This part finishes the battery opening in an aircraft's thin roof and gives the lid something to seal and latch on. Datum: opening centre, top of the roof; rear is +y; mm.
- Roof: 1.8 thick, hole 216 x 162 with 5 corners; flat underneath over 223 x 172.
- Must pass: the lid's rim, 206.4 long, from y -75.7 to 67.7; and a tray 150 wide within x ±49.
- Lid: underside at +4, with a soft foam ring 3 thick and 3 wide, to be squeezed by a third with 30 N.
- Lid tongues: at x ±80, 16 wide, reaching to y -78.7, at most 3.3 below the roof. They enter and leave along a 35° slope.
- Two latch housings: 46 wide at x ±80, y 72.2 to 83.5, underside at +0.2. Each has M3 screws 18.5 either side of its middle at y 77, reaching 3.3 down.
- Rain reaches the latches but must not enter the hull.
- 40 a year.

Rain decides the outline. The latches get wet, so the seal must run inside them. The opening is 207 x 152 mm, but at the two rear corners its edge steps in by 8 mm. That leaves a sill for each latch outside the seal, 0.2 mm above the roof, so water drains off.

A coaming 4 mm wide and 2 mm high follows the whole edge. Under a lid at 4 mm it squeezes the 3 mm foam to 2.

The front tongues hook into two pockets, 20 mm wide and 3 mm deep, with roofs at 35° to match their path. The latch screws go into heat-set inserts in blind holes with 1.15 mm of floor, so no screw opens a way into the hull.

A 221 x 170 mm foot is bonded under the roof. PA12 powder printing makes pockets, sills and bosses in one piece, and paint seals it.

CAD program (CadQuery, mm):

```python
"""Hatch frame. Its neck stands up through the shell and carries the coaming. The lid's tongues reach into two keepers at the front."""

import math
import cadquery as cq

INSERT_D = 4
GLUE = 0.15  # bond line
SHELL_WALL = 1.8
PLINTH_R = 8
OPENING_L, OPENING_W, OPENING_R, OPENING_PLAY = 216, 162, 5, 0.3
LID_H = 6
COAMING_H, COAMING_W, COAMING_FOOT = 2, 4, (221, 170, 3.5)  # its foot is bonded under the ledge
HATCH_L, HATCH_W, HATCH_R = 207, 152, 2.5  # the clear opening takes two 16 Ah packs of 180 x 74 x 65, one after the other
SILL_X, SILL_Y, SILL_R, SILL_Z = 50, 68, 5, 0.2  # at the rear corners coaming and gasket step in, round two sills that lie outside the seal and drain over the ledge
CATCH_X = 80
KEEPER_W = 20
KEEPER_DEPTH = 3
TONGUE_SLOPE = 35
CASE_SCREWS = 37
CASE_SCREW_Y = 77
INSERT_DEPTH, INSERT_BOSS_D = 4.5, 7.4  # blind
LEAD_IN = 0.5


def tan(a):
    return math.tan(math.radians(a))


CATCHES = (-CATCH_X, CATCH_X)
EDGE_Y = HATCH_W / 2
CATCH_HOLES = [(x + side * CASE_SCREWS / 2, CASE_SCREW_Y) for x in CATCHES for side in (-1, 1)]


def rounded_block(length, width, radius, z, height):
    return (
        cq.Workplane("XY", origin=(0, 0, z))
        .rect(length, width)
        .extrude(height)
        .edges("|Z")
        .fillet(radius)
    )


def hatch_block(bottom, top, grow=0):
    """The clear opening, or a block that runs so far outside it."""
    x, y, sill_x, sill_y = HATCH_L / 2 + grow, EDGE_Y + grow, SILL_X + grow, SILL_Y + grow
    # the corners that point inward
    hollow = cq.selectors.BoxSelector(
        (-sill_x - 0.1, sill_y - 0.1, bottom - 1), (sill_x + 0.1, sill_y + 0.1, top + 1)
    )
    return (
        cq.Workplane("XY", origin=(0, 0, bottom))
        .polyline([(-x, -y), (x, -y), (x, sill_y), (sill_x, sill_y), (sill_x, y), (-sill_x, y), (-sill_x, sill_y), (-x, sill_y)])
        .close()
        .extrude(top - bottom)
        .edges(cq.selectors.StringSyntaxSelector("|Z") - hollow)
        .fillet(HATCH_R + grow)
        .edges(hollow)
        .fillet(SILL_R - grow)
    )


foot, back = -SHELL_WALL - GLUE, -EDGE_Y - KEEPER_DEPTH
keeper = [(back, -LID_H), (-EDGE_Y, -LID_H), (-EDGE_Y, 0), (back, -KEEPER_DEPTH * tan(TONGUE_SLOPE))]

neck = rounded_block(
    OPENING_L - 2 * OPENING_PLAY, OPENING_W - 2 * OPENING_PLAY, OPENING_R - OPENING_PLAY, foot, SILL_Z - foot
)
bosses = (
    cq.Workplane("XY", origin=(0, 0, foot))
    .pushPoints(CATCH_HOLES)
    .circle(INSERT_BOSS_D / 2)
    .extrude(-COAMING_FOOT[2])
)
flange = (
    rounded_block(*COAMING_FOOT[:2], PLINTH_R, foot, -COAMING_FOOT[2])
    .cut(rounded_block(HATCH_L, HATCH_W, HATCH_R, foot, -COAMING_FOOT[2]))
    .union(bosses)
)
frame = (
    neck.union(hatch_block(0, COAMING_H, COAMING_W))
    .union(flange)
    .cut(hatch_block(-LID_H, LID_H))
)
frame = frame.newObject(frame.faces(">Z").val().innerWires()[0].Edges()).chamfer(LEAD_IN)

for x in CATCHES:
    frame = frame.cut(
        cq.Workplane("YZ", origin=(x, 0, 0)).polyline(keeper).close().extrude(KEEPER_W / 2, both=True)
    )

inserts = (
    cq.Workplane("XY", origin=(0, 0, SILL_Z))
    .pushPoints(CATCH_HOLES)
    .circle(INSERT_D / 2)
    .extrude(-INSERT_DEPTH)
)

result = frame.cut(inserts)
```
